A slender return spring in a valve actuator, 63 mm long when free and 10.6 mm inside by 14 mm outside, needs a part at its fixed end that carries its thrust, up to 136 N, and keeps it straight while it works between 44 and 27.4 mm. The datum is the floor of the end cover's pocket, 14.4 mm wide: the coil begins 1 mm from it, and at full stroke a seat inside the coil's other end comes to 25 mm from it. The part must also let a 3.5 mm tie slide through and catch the tie's 5.5 mm head, 0.9 mm thick, 21.8 mm from the datum, against 67 N when the spring is out of the actuator, which runs from -20 to 80 °C and uses 240,000 of these a year.

The free spring is about five times as long as its mean diameter and would bow, so the sleeve guides it from inside over as much length as the stroke allows. At 23 mm it stops 2 mm short of the approaching seat.

It is a flanged cup, moulded in PA6-GF30 for stiffness at 80 °C. The 14 mm flange is 1 mm thick and passes the thrust straight to the cover. The barrel tapers by 1 degree a side from 10.2 to 9.4 mm. The coil is centred within 0.2 mm a side at the root and runs freer toward the nose. Inside and outside taper together, so the wall stays at 1.4 mm and cools evenly.

The closed end is 1.2 mm thick with a 3.8 mm hole. The tie's head rests on its inner face at 67 / 12.4 mm² = 5.4 MPa. The part is gated round this hole, so no weld line lies under the head.

The part in build123d (millimetres):

```python
"""Spring sleeve. A flanged cup; the spring bears on the flange, and the tie slides through its floor."""

from math import radians, tan
from build123d import *

spring_od = 14
guide_flange, guide_d, guide_hollow_d, guide_draft, guide_break = 1, 10.2, 7.4, 1, 0.5        # the moulded sleeve
sleeve_l, sleeve_floor = 23, 1.2
tie_d = 3.5
tie_play = 0.3


def slope(angle):
    return tan(radians(angle))


def profile(points, plane=Plane.XZ):
    """A closed outline on a plane; a third number rounds that corner."""
    with BuildSketch(plane) as sketch:
        Polygon(*[p[:2] for p in points], align=None)
        for u, v, radius in (p for p in points if len(p) == 3):
            fillet(sketch.vertices().sort_by_distance((u, v, 0))[0], radius)
    return sketch.sketch


rim, hole, lean, hollow = spring_od / 2, (tie_d + tie_play) / 2, slope(guide_draft), sleeve_l - sleeve_floor
outer, inner, nose = guide_d / 2, guide_hollow_d / 2, guide_d / 2 - (sleeve_l - guide_flange) * lean
with BuildPart() as sleeve:
    revolve(profile([(inner, 0), (rim - guide_break, 0), (rim, guide_break), (rim, guide_flange), (outer, guide_flange, 0.3), (nose, sleeve_l, guide_break),
                     (hole, sleeve_l), (hole, hollow), (inner - hollow * lean, hollow, 0.3)]), Axis.Z)

result = sleeve.part
```
